A wrapped sliding bush, 18 mm outside, 25 mm long and with a wall of only 1 mm, has to be carried by an aluminium plate that is thinner than the bush is long. The plate has a 22 H7 seat, 11 mm deep, and the shoulder at its bottom is the datum; the bush stands on it too. At the top of the stroke, whatever is above 20.6 mm enters a fixed well 23 mm across, whose floor is then at 26.6 mm. Side load puts up to 19 N m on the bush, in oil and iron dust, with strong magnets close by. Each machine has four, so 600 are wanted a year.

Only 11 mm of the bush would sit in the plate; the other 14 mm of thin strip would spread under side load. I back it over its whole length with a sleeve 25 mm long.

The sleeve is 22.06 mm outside, 0.06 mm tight in the plate, and keeps about 0.5 mm to the well around it and 1.6 mm to the well's floor. With an 18 mm bore its wall is 2 mm. At the plate's surface 19 N m gives 19,000 / 587 = 32 MPa.

It is turned from stainless 303, which does not rust and is hardly drawn by the magnets. The outside and the 18 H7 bore are cut in one chucking, so the bush ends up true to the plate's seat. A 20 degree lead, 1 mm deep, at the top guides the bush in without shaving it, and small chamfers outside help the sleeve into the plate.

CAD program (CadQuery, mm):

```python
"""Bush holder. Backs the thin bush over its whole length; it stands on z = 0, and the bush enters from above."""

import math
import cadquery as cq

LEAD_IN = 0.5  # chamfer on the outer edges
BUSH_OD, BUSH_L = 18, 25  # ISO 3547 wrapped bush; its PTFE lining lets the plate rise under a one-sided load
BUSH_LEAD_ANGLE = 20  # of the chamfers on the bush and in its holder
HOLDER_D, HOLDER_PRESS, HOLDER_LEAD = 22, 0.06, 1

mouth = BUSH_OD / 2 + HOLDER_LEAD * math.tan(math.radians(BUSH_LEAD_ANGLE))
holder = (
    cq.Workplane("XY")
    .circle((HOLDER_D + HOLDER_PRESS) / 2)
    .extrude(BUSH_L)
    .edges("%CIRCLE")
    .chamfer(LEAD_IN)
    .faces(">Z")
    .workplane(origin=(0, 0, BUSH_L))
    .cskHole(BUSH_OD, 2 * mouth, 2 * BUSH_LEAD_ANGLE)  # 18 H7 for the bush
)

result = holder
```
